Needed: the soft end of a prosthetic thumb, which pinches objects against two fingers or against the side of one.

- It sits on a metal cap with a flat end face. A peg, 8 mm across and 8 mm long, stands on the middle of that face.
- At the joint the cap is about 16.7 mm wide and 16.4 mm high, with rounded sides. The pad must meet it without a step.
- The thumb may extend no more than 14 mm beyond the cap's face.
- Objects press on it with up to 40 N, from the side as well as from the end, and must not peel it off.
- It touches greasy and dusty things, and is wiped clean.
- 100 a year.

Side loads would peel a pad that was glued only to a flat, so this one is a thick cup pulled over the peg. The peg takes the side push, and the glue has the peg's whole surface as well as the face.

The material is nitrile rubber, for grip and grease. It is moulded in a plain cavity with a pin for the hole; the outside narrows steadily toward the tip, so it pulls straight out.

The pad is 12 mm long and ends in a dome. Its hole is 8.1 mm wide and 8.1 mm deep, which leaves a thin glue film all round and lets the pad seat on the flat before the peg touches bottom. Over the peg's end there is 3.9 mm of rubber, and about 4 mm beside it at the open end. The thinnest place, at the hole's inner corner, keeps more than 1.5 mm.

The part in FreeCAD (millimetres):

```python
"""Thumb pad. x runs along the peg's axis to the tip, and z points to the gripping side; the cap's end face lies at x = 10, where the pad begins."""

import math

import FreeCAD as App
import Part
from FreeCAD import Vector

THUMB_TIP_ROWS = [(-8, -8.4, 8.4, -8, 8, 3, 0), (3, -8.6, 8.6, -8.4, 8.2, 2.7, 0), (9, -8.4, 8.4, -8.1, 8.4, 2.3, 0), (22, -7.6, 7.6, -7, 7.4, 2.2, 0)]
CAP_X, PEG_D, PEG_L = 10, 8, 8


def spline(points, start, end):
    """The cubic curve through 13 points at the parameters 0 to 12, with exactly these derivatives at its ends."""
    first, last = points[0] + start / 3, points[-1] - end / 3
    inner = [p * 6 for p in points[1:-1]]
    inner[0] -= first * 1.5
    inner[-1] -= last * 1.5
    pivots = [3.5] + [4.0] * 9 + [3.5]
    for k in range(1, 11):
        inner[k] -= inner[k - 1] * (1 / pivots[k - 1])
        pivots[k] -= 1 / pivots[k - 1]
    inner[-1] = inner[-1] * (1 / pivots[-1])
    for k in range(9, -1, -1):
        inner[k] = (inner[k] - inner[k + 1]) * (1 / pivots[k])
    curve = Part.BSplineCurve()
    curve.buildFromPolesMultsKnots([points[0], first, *inner, last, points[-1]], [4] + [1] * 11 + [4], [float(k) for k in range(13)], False, 3)
    return curve.toShape()


def section(x, y0, y1, z0, z1, n, mid):
    """The outline across X at x: y0 to y1 wide at height mid, z0 to z1 high. n: 2 an ellipse, 3 full, 6 nearly square."""
    y, half, edges = (y0 + y1) / 2, (y1 - y0) / 2, []
    for high in (z1 - mid, z0 - mid):
        turns = [k * math.pi / 400 for k in range(401)]
        rise = [abs(math.sin(t)) ** (2 / n) if 0 < k < 400 else 0 for k, t in enumerate(turns)]
        fine = [Vector(x, y + half * math.copysign(abs(math.cos(t)) ** (2 / n), math.cos(t)), mid + high * r) for t, r in zip(turns, rise)]
        run = [0]
        for a, b in zip(fine, fine[1:]):
            run.append(run[-1] + (b - a).Length)
        points, i = [fine[0]], 0
        for k in range(1, 12):
            s = run[-1] * k / 12
            while run[i + 1] <= s:
                i += 1
            points.append(fine[i] + (fine[i + 1] - fine[i]) * ((s - run[i]) / (run[i + 1] - run[i])))
        points.append(fine[-1])
        way = Vector(0, 0, math.copysign(run[-1] / 12, high))
        edges.append(spline(points, way, way * -1))
    return Part.Wire(edges)


def rounded(s, depth):
    """Rows that close the end s over depth with a dome."""
    x, y0, y1, z0, z1, n, mid = s
    y, out = (y0 + y1) / 2, []
    for f in (0.12, 0.2, 0.3, 0.4, 0.5, 0.6, 0.7, 0.8, 0.87, 0.93, 0.97, 0.99, 1):
        out.append((x + depth * (1 - math.sqrt(1 - f * f)), y + (y0 - y) * f, y + (y1 - y) * f, mid + (z0 - mid) * f, mid + (z1 - mid) * f, n, mid))
    return out


def even(rows):
    """Rows at even steps, on curves that pass through the given ones and never overshoot them: a loft through uneven sections bulges."""
    steps = [math.hypot(b[0] - a[0], max(abs(v - u) for u, v in zip(a[1:5], b[1:5]))) for a, b in zip(rows, rows[1:])]
    rates = [[(v - u) / h for u, v in zip(a, b)] for a, b, h in zip(rows, rows[1:], steps)]
    slopes = [rates[0], *([2 * p * q / (p + q) if p * q > 0 else 0 for p, q in zip(a, b)] for a, b in zip(rates, rates[1:])), rates[-1]]
    out, count = [], min(max(round(sum(steps) / 15), 20), 40)
    for i in range(count):
        s, k = i * sum(steps) / (count - 1), 0
        while k < len(steps) - 1 and s > steps[k]:
            s, k = s - steps[k], k + 1
        t, h = s / steps[k], steps[k]
        out.append([(1 + 2 * t) * (1 - t) ** 2 * a + t * (1 - t) ** 2 * h * p + t * t * (3 - 2 * t) * b + t * t * (t - 1) * h * q for a, b, p, q in zip(rows[k], rows[k + 1], slopes[k], slopes[k + 1])])
    return out


def body(rows, depth):
    """A smooth solid along X through rows (x, y0, y1, z0, z1, n, mid), square at its start and closed with a dome of this depth inside the last x."""
    rows = even(rows[:-1] + rounded(rows[-1], -depth)[::-1])
    return Part.makeLoft([section(*r) for r in rows], True, False, False, 8)


def box(x, y, z):
    """The block between three pairs of bounds."""
    return Part.makeBox(x[1] - x[0], y[1] - y[0], z[1] - z[0], Vector(x[0], y[0], z[0]))


pad = body(THUMB_TIP_ROWS, 8)
pad = pad.cut(box((-9, CAP_X), (-20, 20), (-20, 20)))
pad = pad.cut(Part.makeCylinder((PEG_D + 0.1) / 2, CAP_X + PEG_L + 0.1, Vector(0, 0, 0), Vector(1, 0, 0)))

result = pad
Part.show(result)
```
